The float of an inverted bucket steam trap is open at the bottom. It rises when steam fills it and sinks when water does.

Heights are from its roof, in the lowest position.

- Chamber: 160 mm bore, floor 165 mm below. Water passes under and round the bucket.
- Inlet pipe in the middle: 41 mm across, up to 88 mm below the roof.
- Hanger: M12 stud through the roof's centre, 22 mm hexagon above, lock nut below.
- Ballast: a strip of 304 stainless, 80 × 1.5 mm, welded inside the rim.
- Full of steam it must lift itself and 7 N of other parts, ballast included, weighed under water.
- Flooded, it and 5 N of parts must pull at least 11 N.
- Trapped air must escape slowly. Grit up to 0.5 mm may arrive.
- Water at 185 °C, 880 kg/m³; it stops with a jerk of up to 430 N.
- 1,000 a year.

Two forces size it. At 140 mm across, 150 mm high and 1.5 mm thick, the shell is 0.118 litres of steel and weighs 8 N under water. With the other 5 N it pulls 13 N when flooded. Full of steam it holds about 2.1 litres and lifts 18 N, against 8 + 7 = 15 N.

It leaves 10 mm all round in the chamber and 15 mm under its rim for the water.

Stainless 304 sheet welds to the ballast strip and resists hot condensate. The shell is spun from a round blank in three stages with anneals between them, since 1,000 a year hardly repays a drawing tool. Spinning asks for a round edge at the roof; it has an 8 mm radius.

The centre hole is 12.2 mm for the stud. A 2 mm vent, 50 mm off centre, clears the hanger and is four times the largest grit.

The model, in FreeCAD:

```python
"""Bucket."""

import FreeCAD as App
import Part
from FreeCAD import Vector

BUCKET_D, BUCKET_H, BUCKET_T, BUCKET_CORNER = 140, 150, 1.5, 8
BUCKET_HOLE, VENT_D, VENT_X = 12.2, 2, -50


def rounded_cylinder(radius, height, corner):
    """Cylinder standing on the bucket's rim plane, with its top edge rounded."""
    body = Part.makeCylinder(radius, height, Vector(0, 0, -BUCKET_H))
    top_edges = [e for e in body.Edges if e.BoundBox.ZMin > -BUCKET_H / 2]
    return body.makeFillet(corner, top_edges)


outer = rounded_cylinder(BUCKET_D / 2, BUCKET_H, BUCKET_CORNER)
inner = rounded_cylinder(
    BUCKET_D / 2 - BUCKET_T, BUCKET_H - BUCKET_T, BUCKET_CORNER - BUCKET_T
)
hole = Part.makeCylinder(BUCKET_HOLE / 2, 2 * BUCKET_T, Vector(0, 0, -2 * BUCKET_T))
vent = Part.makeCylinder(VENT_D / 2, 2 * BUCKET_T, Vector(VENT_X, 0, -2 * BUCKET_T))

result = outer.cut(inner).cut(hole).cut(vent)
Part.show(result)
```
